With this knob a laboratory user clamps a tube carousel onto its hub by hand, turns it while loading, and releases it for cleaning. The knob sits on the carousel's upper disc, whose top is z 0: the disc is 4 mm thick with a 12.2 mm bore, the drum right under it has a bore of 12.1 mm, three screw heads of 7 mm diameter stand 2 mm proud at radius 21, and the hub's M6 thread begins at z -43 on the axis. Fingers apply up to 1 N m, often in gloves; capped tubes begin at radius 114, and 300 knobs are made a year.

Gloved fingers need something to twist, so a bar 48 mm long, 8 mm wide and 6 mm high crosses a 56 mm round base. Fingertips 16 mm wide that lie wholly on the bar press 32 mm apart, at 1 N m with about 1 N m / 0.032 m = 31 N each. Outer edges are rounded to 1.5 mm.

The base also hides the three screw heads. It is hollow underneath, 2.8 mm deep and 51 mm across, which clears the heads by 0.8 mm in height and 1 mm at the side. Its rim then rests on the disc and spreads the clamping force.

The hub's thread is far down, so a central boss carries an M6 insert with a long stud glued into it. The boss reaches 5 mm below the rim and fits the bores of disc and drum loosely. ABS is moulded with walls of 1.8 to 2.5 mm; the bar is hollowed from below except for 11.6 mm round the boss. There a slot 6.6 mm long and 3.8 mm wide, along the bar, cores the part above the insert, and 2.5 to 3 mm remains between it and the hollows. A round hole of 3.8 mm, with 14 mm left unhollowed, would leave a solid lump over 5 mm thick on each side, and sink marks on the bar.

The part in FreeCAD (millimetres):

```python
"""Centre grip."""

import math
import FreeCAD as App
import Part
from FreeCAD import Vector

UP = Vector(0, 0, 1)
RIGHT = Vector(1, 0, 0)

LOW_DRAFT = 0.6
GRIP_R = 28
GRIP_H = 5
GRIP_BAR = (48, 8, 6)


def cored(point, d, depth):
    """A moulded hole going up, which narrows from its mouth by the least draft."""
    return Part.makeCone(d / 2, d / 2 - lean(depth, LOW_DRAFT), depth, point, UP)


def lean(length, draft):
    return length * math.tan(math.radians(draft))


def round_end(x, r, z, height, taper, turn=-90):
    """Half a cone, on the +x side of its axis with turn=-90 and on the -x side with 90."""
    point = Vector(x, 0, z)
    cone = Part.makeCone(r, r - lean(height, taper), height, point, UP, 180)
    return cone.rotated(point, UP, turn)


def straight(x1, x2, top_x1, r, z, height, taper):
    """The stretch between round ends, with leaning sides."""
    top_r = r - lean(height, taper)
    wedge = Part.makeWedge(x1, 0, -r, -top_r, top_x1, x2, height, r, top_r, x2)
    wedge = wedge.rotated(Vector(0, 0, 0), RIGHT, 90)
    return wedge.translated(Vector(0, 0, z))


def slot(length, width, z, height, taper):
    """A slot along x that narrows upwards."""
    r = width / 2
    x = length / 2 - r
    middle = straight(-x, x, -x, r, z, height, taper)
    ends = [round_end(x, r, z, height, taper), round_end(-x, r, z, height, taper, 90)]
    return middle.multiFuse(ends).removeSplitter()


def fillet_top(shape, z, radius):
    edges = [e for e in shape.Edges if abs(e.CenterOfMass.z - z) < 0.001]
    return shape.makeFillet(radius, edges)


def grip_body():
    length, width, height = GRIP_BAR
    grip = Part.makeCone(GRIP_R, GRIP_R - 0.3, GRIP_H)
    grip = fillet_top(grip, GRIP_H, 1.5)
    grip = grip.fuse(slot(length, width, GRIP_H, height, 5)).removeSplitter()
    return fillet_top(grip, GRIP_H + height, 1.5)


length, width, height = GRIP_BAR
grip = grip_body()
grip = grip.cut(Part.makeCylinder(GRIP_R - 2.5, GRIP_H - 2.2))

# a pocket on each side of the middle
r = (width - 4) / 2
x1 = 11.6 / 2
x2 = (length - 4) / 2 - r
pocket = straight(x1, x2, x1 + lean(height, 4), r, GRIP_H - 2.2, height, 4)
pocket = pocket.fuse(round_end(x2, r, GRIP_H - 2.2, height, 4)).removeSplitter()
grip = grip.cut(pocket)
grip = grip.cut(pocket.rotated(Vector(0, 0, 0), UP, 180))

# boss for the threaded insert
grip = grip.fuse(Part.makeCone(5.4, 5.6, GRIP_H + 4, Vector(0, 0, -5))).removeSplitter()
grip = grip.cut(cored(Vector(0, 0, -5), 7, 8.2))
# a slot above the insert, so that no thick lumps stay beside it
grip = grip.cut(slot(6.6, 3.8, 3, height - 0.2, LOW_DRAFT))

result = grip.removeSplitter()
Part.show(result)
```
